- This is the outer half of a folding link that keeps a helicopter's swashplate ring from turning relative to its neighbour, while letting it rise and tilt.
- Datum: the centre of the ball in a bought rod end. The rod end's mouth is 36 mm from it, with a female M8 thread 14 mm deep.
- The ball's bolt runs parallel to the elbow's pin. The ball tilts 20° in its eye, and the swashplate uses 10° of that.
- The link's elbow is a 6 mm steel pin, 55 mm from the datum and square to the arm. It is fixed in the fork, and the arm turns on it.
- At the elbow the arm works in a fork slot 12.2 mm wide, which is open for 21 mm round the pin.
- Allow 100 N at the ball, along the pin's direction.
- It moves all the time in flight, outdoors.
- 120 a year, four per aircraft.

With the rod end bought, what is left is a short bar with a thread at one end and a hinge at the other. I turn it from 7075, which is light and strong enough, and mill two flats.

The body is 15 mm in diameter and starts at 36 mm, so its shoulder lands on the rod end's mouth. Ahead of it are 10 mm of M8 thread and a 6.2 mm relief, so the thread can run out before the shoulder. If the relief had to carry the side load alone, it would see 100 N × 36 mm / 23.4 mm³ = 154 MPa. The alloy yields at about 500, but this load can swing with every turn of the rotor. Over hundreds of millions of swings 7075 bears only about 160, and far less at a sharp corner, so with a loose shoulder the relief could crack. The rod end is therefore tightened with 8 N m and thread-locker, which presses the shoulder on with about 8 N m / (0.2 × 8 mm) = 5 kN; about 1.8 kN is enough to keep it from gaping under the side load. The relief's corners have a radius of 0.5 mm, so that a crack starts less easily there.

The thread comes tight at a chance angle, but the eye must stand parallel to the pin within 10°. Half a turn is 0.63 mm, so steel shims of 8 × 14 mm, up to 0.6 mm thick in steps of 0.05, go between mouth and shoulder. They set the eye to about 7°, and are chosen for each arm by tightening it dry first. They lengthen the link by up to 0.6 mm, which only bends the elbow a little more.

The flats are 10 mm apart. The flanges of two bushes bring the width to 12 mm, which leaves 0.2 mm in the slot. The arm ends 7 mm past the pin's centre, so the end swings freely. 3 mm of metal stays beyond the hole, but only 1.6 mm on each side of it at the flats, where the round bar is 11.2 mm wide. There the side load makes at most 100 N × 55 mm / 80 mm³ = 69 MPa.

Without bushes, the steel pin would work in bare aluminium and the flats would rub on the fork all through each flight, so the elbow would wear loose. The hole is therefore 8 mm, for two PTFE-lined flanged bushes 6 × 8 × 4 with 1 mm flanges, which are pressed in from both sides. Bare 7075 also pits outdoors, so the arm is anodised before the bushes go in.

The model, in CadQuery:

```python
"""Scissor arm. Along z from the centre of its rod end; the elbow's pin runs along y."""

import cadquery as cq

LEAD_IN = 0.5  # chamfer on seats, spigots and shaft ends

SCISSOR_L = 55
SCISSOR_W = 12  # over the bushes' flanges
BUSH_D, BUSH_FLANGE_T = 8, 1  # two bushes, pressed in after anodising
ROD_END_L = 36  # to the rod end's mouth; shims between it and the shoulder set the eye's angle
RELIEF_D, RELIEF_R = 6.2, 0.5

spigot = (
    cq.Workplane("XY", origin=(0, 0, ROD_END_L - 12))
    .circle(8 / 2)
    .extrude(10)
    .faces("<Z")
    .edges()
    .chamfer(LEAD_IN)
)
relief = cq.Workplane("XY", origin=(0, 0, ROD_END_L - 2)).circle(RELIEF_D / 2).extrude(2)
head = (
    cq.Workplane("XY", origin=(0, 0, ROD_END_L))
    .circle(15 / 2)
    .extrude(SCISSOR_L + 7 - ROD_END_L)
    .edges("%CIRCLE")
    .chamfer(LEAD_IN)
)

arm = (
    spigot.union(relief)
    .union(head)
    .edges("%CIRCLE")
    .edges(cq.selectors.RadiusNthSelector(0))
    .fillet(RELIEF_R)
)
arm = arm.intersect(
    cq.Workplane("XY").box(30, SCISSOR_W - 2 * BUSH_FLANGE_T, 80, centered=(True, True, False))
)
arm = arm.cut(
    cq.Workplane("XZ", origin=(0, 0, SCISSOR_L)).circle(BUSH_D / 2).extrude(15, both=True)
)

result = arm
```
